- Needed: 1,500 a year, one for each linear module. The pulley turns the drive belt back at the end opposite the motor.
- Belt: AT5, 70 mm wide, 5 mm pitch, teeth 1.2 mm high. Its cords lie 0.6 mm above the tooth roots. Both runs are parallel, with their cords 52.5 mm apart.
- Bearings: two 6202-2Z C3, 35 mm outside and 11 mm wide, starting 21 mm to each side of mid-length. Their inner rings sit on a still axle, against a collar between them. The pulley must keep the outer rings from moving apart.
- Belt guides: a steel disc at each end, 1 mm thick with a 44.1 mm bore, turning with the pulley. Their inner faces are 71 mm apart.
- Room between the axle's mounts: 80 mm.
- Belt pull up to 5,800 N (estimated, when hot), at up to 1,091 rpm.
- 5 to 50 °C, light dust.

Cords 52.5 mm apart ask for 52.5 × π / 5 = 33 teeth. With the cords 0.6 mm above the tooth roots, the pulley is 51.3 mm across.

I turn it from aluminium 6061-T6, which has a third of steel's inertia at the same size, then hob and anodise it. Fixed flanges would stop the hob, so the discs go on afterwards. They sit on 44 mm spigots, below the 48.9 mm floor of the tooth gaps, where the hob runs out freely. Each spigot's rim is rolled out to 45.2 mm over its disc.

The outer rings turn under a pull of fixed direction and would creep in a loose seat. At 50 °C the seat grows 35 × 0.000012 × 30 = 0.013 mm more than the ring, so I bore it to 34.97 mm, P6. The widest bore, 34.979 mm, grips the smallest ring, 34.989 mm, by only 0.010 mm when cold and would be 0.003 mm loose at 50 °C, so the rings are pressed in with retaining compound. The bore has no shoulder, and both seats are cut in one pass. Retaining rings in 37 mm grooves hold the bearings from outside.

CAD program (CadQuery, mm):

```python
"""Idler pulley."""

from math import hypot, radians, tan
import cadquery as cq


def both(*offsets):
    return sorted(side * offset for offset in offsets for side in (-1, 1))


CHAMFER = 0.5
BELT_W = 70
TOOTH_H, TOOTH_TIP, TOOTH_FLANK = 1.2, 2.5, 25
TOOTH_PLAY, TOOTH_R = 0.02, 0.4  # on each flank of a milled gap, and the radius at its mouth
TEETH, PULLEY_D, PULLEY_W = 33, 51.3, BELT_W + 1
DISC_T = 1
SPIGOT_D = 44
LIP_W = 0.6
LIP_T = 1
PULLEY_END = PULLEY_W / 2 + DISC_T + LIP_T
IDLER_BEARING, IDLER_BEARING_Y = (15, 21.4, 35, 11), 21  # 6202-2Z, with C3 clearance for its tight seat
IDLER_SEAT_D = IDLER_BEARING[2] - 0.03  # P6, as the outer rings turn and the seat grows 0.016 at 60 C
IDLER_RING = (37, 1.6, 1.5, 30)  # DIN 472 35
IDLER_RING_Y = IDLER_BEARING_Y + IDLER_BEARING[3]


def tooth_gap():
    """The gap on whose floor an AT5 tooth seats, with its flanks carried on past the rim."""
    tip = TOOTH_TIP / 2 + TOOTH_PLAY
    mouth = tip + 2 * TOOTH_H * tan(radians(TOOTH_FLANK))
    return (
        cq.Workplane("XY")
        .polyline([(-TOOTH_H, -tip), (TOOTH_H, -mouth), (TOOTH_H, mouth), (-TOOTH_H, tip)])
        .close()
        .extrude(PULLEY_W / 2, both=True)
        .val()
    )


def toothed_rim():
    gap = tooth_gap()
    gaps = (
        cq.Workplane("XY")
        .polarArray(PULLEY_D / 2, 0, 360, TEETH)
        .eachpoint(lambda loc: gap.moved(loc), True)
    )
    return (
        cq.Workplane("XY")
        .circle(PULLEY_D / 2)
        .extrude(PULLEY_W / 2, both=True)
        .cut(gaps)
        .edges("|Z")
        .filter(lambda e: hypot(e.Center().x, e.Center().y) > (PULLEY_D - TOOTH_H) / 2)
        .fillet(TOOTH_R)
    )


def pulley_body():
    """Teeth between two spigots; the roller sinks a groove in each end, and so raises a lip over the flange."""
    spigots = cq.Workplane("XY").cylinder(2 * PULLEY_END, SPIGOT_D / 2)
    lips = (
        cq.Workplane("XY")
        .pushPoints([(0, 0, z) for z in both(PULLEY_END - LIP_T / 2)])
        .cylinder(LIP_T, SPIGOT_D / 2 + LIP_W)
    )
    grooves = (
        cq.Workplane("XZ")
        .pushPoints([(SPIGOT_D / 2 - 2 * LIP_W, z) for z in both(PULLEY_END)])
        .circle(LIP_W)
        .revolve(360, (0, 0, 0), (0, 1, 0))
    )
    return toothed_rim().union(spigots).union(lips).cut(grooves)


ring_grooves = (
    cq.Workplane("XY")
    .pushPoints([(0, 0, z) for z in both(IDLER_RING_Y + IDLER_RING[1] / 2)])
    .cylinder(IDLER_RING[1], IDLER_RING[0] / 2)
)

result = (
    pulley_body()
    .cut(cq.Workplane("XY").cylinder(2 * PULLEY_END + 2, IDLER_SEAT_D / 2))  # housing seats 6202
    .edges("%CIRCLE")
    .filter(lambda e: abs(e.radius() - IDLER_SEAT_D / 2) < 1e-3)
    .chamfer(CHAMFER)
    .cut(ring_grooves)
)
```
